Link between a burette's piston and its drive. The user couples and uncouples it by sliding the dosing unit sideways. Take heights from the rod's lower end.

1. Drive end: a T-slot 9 mm wide and 3.3 mm high. The slot through its roof is 5.4 mm wide, and the roof ends at 6.5 mm.
2. Piston end: an acetal core with its flat underside at 63 mm, tapped M6, 12.5 mm deep.
3. The rod moves in a 17 mm bore.
4. It pushes and pulls with up to 400 N when the drive stalls.
5. Play in the slot adds to backlash; keep it under 0.3 mm.
6. Titrant that passes the seals runs down it.
7. Yearly need: 1,500.

Because titrant can run down it, the rod is stainless 316, turned on 8 mm bright bar and passivated.

The head keeps the bar's 8 mm and is 3.05 mm high, which leaves 0.25 mm of play in the slot. Both its edges are chamfered to find the slot. Above it a 4.4 mm neck clears the slot in the roof by 0.5 mm a side. The neck is the thinnest section: 400 N on 15.2 mm² gives 26 MPa. It is 5.5 mm long, so the full diameter begins 2 mm above the roof and cannot rub there.

At 63 mm the bar's own 8 mm forms the shoulder against the acetal. An M6 end reaches 11 mm further, inside the 12.5 mm thread. A 2 mm relief at its root lets the shoulder seat fully.

The model, in OpenSCAD:

```openscad
// Piston rod.

$fn = 96;

LEAD_IN = 0.4;
CLAW_Z = 148;
PISTON_Z = 211;
PISTON_ROD_D = 8;
PISTON_HEAD = [8, 3.05];   // diameter, height
PISTON_NECK = [4.4, 5.5];  // diameter, height
PISTON_THREAD_L = 11;

// A profile of [diameter, z], closed on the axis and revolved about Z.
module solid_of(profile) {
    rotate_extrude()
        polygon([
            [0, profile[0][1]],
            for (p = profile) [p[0] / 2, p[1]],
            [0, profile[len(profile) - 1][1]]
        ]);
}

module piston_rod() {
    head = PISTON_HEAD[0];
    high = PISTON_HEAD[1];
    neck = high + PISTON_NECK[1];
    shoulder = PISTON_Z - CLAW_Z;
    tip = shoulder + PISTON_THREAD_L;

    solid_of([
        // head
        [head - 1, 0],
        [head, 0.5],
        [head, high - LEAD_IN],
        [head - 2 * LEAD_IN, high],
        // neck
        [PISTON_NECK[0], high],
        [PISTON_NECK[0], neck],
        // rod
        [PISTON_ROD_D, neck],
        [PISTON_ROD_D, shoulder],
        // undercut and thread
        [4.6, shoulder],
        [4.6, shoulder + 2],
        [6, shoulder + 2],
        [6, tip - 0.7],
        [4.6, tip]
    ]);
}

piston_rod();
```
